This is the end piece of a cable tray's bracket on a robot track. The bracket is a 60 × 60 mm steel tube, open at its outer end, and the tray rests on it. Taking the bracket's top as datum, the tray's outer wall rises 60 mm, flush with the tube's end. Two M8 × 16 screws hold that 3 mm wall from inside the tray, 60 mm apart and 38 mm up. The piece must close the tube against coolant and hold the tray's outer wall. If someone steps on a tray's free end, the far bracket has to hold it down with about 375 N on this side. 320 a year, welded on before painting.

One flat plate closes the tube and carries the screws. It is laser-cut S235, 90 wide, 120 high and 8 thick, with 10 mm corner radii.

It reaches 5 mm below the tube and 15 mm past each side, which leaves a ledge for a fillet weld all round. Along the tube's top, the tray's lower bend lies in the weld's corner. Its outer radius of 6 mm clears a bead of 3.5 mm leg at most, so that run is welded with a 3 mm leg, and ground back wherever it comes out fuller. Upward it stops at 55 mm, under the tray's 60 mm edge, so no corner stands proud of the tray.

The two holes are tapped M8, so the fitter works only from inside the tray and needs no nuts outside. Eight millimetres gives one diameter of thread, ample for 375 N shared by two screws. The holes sit 15 mm in from the sides.

CAD program (build123d, mm):

```python
"""Tray tab. Closes a tray arm, and holds the tray's outer wall.
Drawn lying flat: y is the height above the bracket's top, and the tray's wall lies against the face on z = 8."""

from collections import namedtuple
from build123d import *

TRAY_ARM = 60
TRAY_TAB_W = 90
TRAY_TAB_T = 8
TRAY_H = 60
TRAY_SCREW_PITCH = 60
TRAY_SCREW_UP = 38
DOWN = (0, 0, -1)
THREAD_PITCH = {3: 0.5, 4: 0.7, 5: 0.8, 6: 1, 8: 1.25, 10: 1.5, 12: 1.75, 16: 2, 20: 2.5, 24: 3}


def row(count, pitch, middle=0):
    return [middle + (k - (count - 1) / 2) * pitch for k in range(count)]


def block(x, y, z, radius=0, along=Axis.Z):
    """A box between the given pairs, with the edges along one axis rounded."""
    with BuildPart() as box:
        with Locations((sum(x) / 2, sum(y) / 2, sum(z) / 2)):
            Box(abs(x[1] - x[0]), abs(y[1] - y[0]), abs(z[1] - z[0]))
        if radius:
            fillet(box.edges().filter_by(along) if along else box.edges(), radius)
    return box.part


def rod(start, way, d, length):
    return Solid.make_cylinder(d / 2, length, Plane(origin=start, z_dir=way))


def across(size):
    return -size / 2, size / 2


Bore = namedtuple("Bore", "at way d depth kind blind", defaults=("drill", False))


def drilled(hole):
    """Diameter and depth that the drill leaves."""
    if hole.kind == "tap":
        return round(hole.d - THREAD_PITCH[hole.d] + 0.01, 1), hole.depth + 3 * THREAD_PITCH[hole.d] * hole.blind
    if hole.kind == "ream":
        return round(hole.d) - (0.2 if hole.d < 13 else 0.5), hole.depth + 0.5 * hole.blind
    return hole.d, hole.depth


def bores(holes):
    """What a list of holes takes away."""
    cuts = []
    for hole in holes:
        cut = rod(hole.at, hole.way, hole.d, hole.depth)
        if hole.blind:
            d, depth = drilled(hole)
            point = Solid.make_cone(d / 2, 0, 0.3 * d, Plane(origin=Vector(hole.at) + Vector(hole.way) * depth, z_dir=hole.way))
            cut = cut.fuse(rod(hole.at, hole.way, d, depth), point)
        cuts.append(cut)
    return cuts


TRAY_TAB_HOLES = [Bore((x, TRAY_SCREW_UP, TRAY_TAB_T), DOWN, 8, TRAY_TAB_T, "tap") for x in row(2, TRAY_SCREW_PITCH)]

with BuildPart() as tab:
    add(block(across(TRAY_TAB_W), (-TRAY_ARM - 5, TRAY_H - 5), (0, TRAY_TAB_T), 10))
    add(bores(TRAY_TAB_HOLES), mode=Mode.SUBTRACT)

result = tab.part
```
